Three identical conductors, one per phase, join the coils of a servo motor. Each connects two coil ends that stand up parallel to the shaft. A coil end is two strands of 1.18 mm wire side by side, 2.5 mm across over the enamel. Seen from the shaft axis, one end is at radius 71.5 and the other at radius 80.5, 150° further on. The three conductors are set 120° apart in one plane, so their ends overlap in angle. Keep at least 2 mm between them.

A star ring fills the plane up to radius 66. You have from 68 to 85, and 1.6 mm of height. The coil ends are welded from above, and a terminal blade 4 wide and 9 long is welded on between them. Each arm carries 15.3 A continuously, 17.5 when hot. Yearly need: 9,000.

Because the bar runs from the inner radius to the outer one, each bar's tail passes outside the next one's start. Three flat, identical bars then lie in one plane with over 2.5 mm between them, and no crossing or bend is needed.

I cut them by laser from 1.52 mm copper sheet. A press tool would be slow to pay back at 9,000 a year, and tumbling takes off the burrs. A width of 5 gives 7.6 mm², or 2.3 A/mm² at 17.5 A. Beside an eye the section falls to (5 - 1.5) × 1.52 = 5.3 mm², which still carries only 3.3 A/mm².

Each eye is a slot 2.7 long and 1.5 wide with round ends, its length along the bar, so a coil end drops in once its two strands are lined up with the bar. The two bare strands would fill only 38% of a round eye 2.7 across and leave over 0.6 mm open on both sides, too much for a laser weld to bridge surely. The slot leaves under 0.2 mm round the pair. The width also supports the 4 mm terminal blade anywhere along the arc.

The part in FreeCAD (millimetres):

```python
"""Bus bar."""

import math
import FreeCAD as App
import Part
from FreeCAD import Vector

TEETH = 12
BUS_T = 1.52
BUS_W = 5
BUS_EYE_L, BUS_EYE_W = 2.7, 1.5  # a slot round the two strands, for the laser weld
BUS_INNER_R = 71.5
BUS_OUTER_R = 80.5
BUS_ARC = 5 * 360 / TEETH


def polar(r, angle):
    return Vector(r * math.cos(math.radians(angle)), r * math.sin(math.radians(angle)), 0)


def arc_through(*places):
    return Part.Arc(*(polar(r, a) for r, a in places)).toShape()


def eye(place):
    across = (place - centre).normalize()
    along = Vector(0, 0, 1).cross(across)
    side = across * (BUS_EYE_W / 2)
    straight = along * ((BUS_EYE_L - BUS_EYE_W) / 2)
    tip = along * (BUS_EYE_L / 2)
    a, b = place + straight + side, place + straight - side
    c, d = place - straight - side, place - straight + side
    wire = Part.Wire([
        Part.Arc(a, place + tip, b).toShape(),
        Part.LineSegment(b, c).toShape(),
        Part.Arc(c, place - tip, d).toShape(),
        Part.LineSegment(d, a).toShape(),
    ])
    return Part.Face(wire).extrude(Vector(0, 0, BUS_T))


BUS_PATH = arc_through((BUS_INNER_R, 0), ((BUS_INNER_R + BUS_OUTER_R) / 2, BUS_ARC / 2), (BUS_OUTER_R, BUS_ARC))
centre = BUS_PATH.Curve.Center
ends = [polar(BUS_INNER_R, 0), polar(BUS_OUTER_R, BUS_ARC)]
middle = polar((BUS_INNER_R + BUS_OUTER_R) / 2, BUS_ARC / 2)

# the bar's outline, with round ends
half = BUS_W / 2
u0, um, u1 = [(p - centre).normalize() * half for p in (ends[0], middle, ends[1])]
back = Vector(0, 0, -1).cross(u0)
ahead = Vector(0, 0, 1).cross(u1)
outline = Part.Wire([
    Part.Arc(ends[0] + u0, middle + um, ends[1] + u1).toShape(),
    Part.Arc(ends[1] + u1, ends[1] + ahead, ends[1] - u1).toShape(),
    Part.Arc(ends[1] - u1, middle - um, ends[0] - u0).toShape(),
    Part.Arc(ends[0] - u0, ends[0] + back, ends[0] + u0).toShape(),
])
strip = Part.Face(outline).extrude(Vector(0, 0, BUS_T))
strip = strip.cut([eye(end) for end in ends])  # each turned along the bar

result = strip
Part.show(result)
```
